In a 7 kV vacuum feedthrough, an alumina insulator has to be carried by a stainless steel sealing ring. This part joins the two and is itself part of the vacuum wall.

From the joint face outward:
- The sealing ring has a 16 mm bore and a 19.1 mm socket with its floor at 3.5 mm.
- A loose bolt flange with a 19.1 mm hole surrounds the part, up to 7.5 mm.
- The insulator has a 17.3 mm seat from 24.5 to 29.5 mm. A 13 mm skirt reaches inward from it to 18.5 mm.
- A 5 mm pin at 7 kV runs through the centre; it needs 5.5 mm to earthed metal where no ceramic lies between.

The customer's cable plug slides over a round body of 19 mm. The insulator is joined first, the sealing ring afterwards. The assembly is baked at 250 °C again and again, and may leak no more than 1e-10 mbar·L/s of helium. We need 300 a year.

Alumina cracks if the metal brazed to it grows much faster, so the sleeve is Kovar, an iron-nickel-cobalt alloy that expands nearly as alumina does. It is bored from tube and nickel-plated where the braze must wet it; the weld end stays bare.

The outside is 19 mm to suit the plug and pass the flange. The 16 mm bore leaves 5.5 mm round the pin and is flush with the sealing ring's, so that joint can be welded from inside.

At the outer end the bore opens to 17.4 mm over 5 mm. This gives a braze gap of 0.05 mm a side and leaves a 0.7 mm step, on which the insulator stands in the furnace without a fixture to set its height. The wall there is only 0.8 mm, so it pulls less on the ceramic.

At 26 mm long, the sleeve keeps 21 mm between the finished braze and the later weld, which spares the braze from the heat.

The model, in OpenSCAD:

```openscad
// Sleeve. z runs outward from its weld end, which sits on the socket floor 3.5 mm from the joint face.

$fn = 96;

CF16_BORE = 16;
SLEEVE_D = 19;
SLEEVE_L = 26;
SLEEVE_BORE = 17.4;
CERAMIC_LAP = 5;
eps = 0.01;

module tube(outside, bore, length) {
    difference() {
        cylinder(d = outside, h = length);
        translate([0, 0, -eps])
            cylinder(d = bore, h = length + 2 * eps);
    }
}

module sleeve() {
    difference() {
        tube(SLEEVE_D, CF16_BORE, SLEEVE_L);  // flush with the sealing ring's bore for an inside weld
        translate([0, 0, SLEEVE_L - CERAMIC_LAP])  // the insulator stands on this step in the furnace
            cylinder(d = SLEEVE_BORE, h = CERAMIC_LAP + eps);
    }
}

sleeve();
```
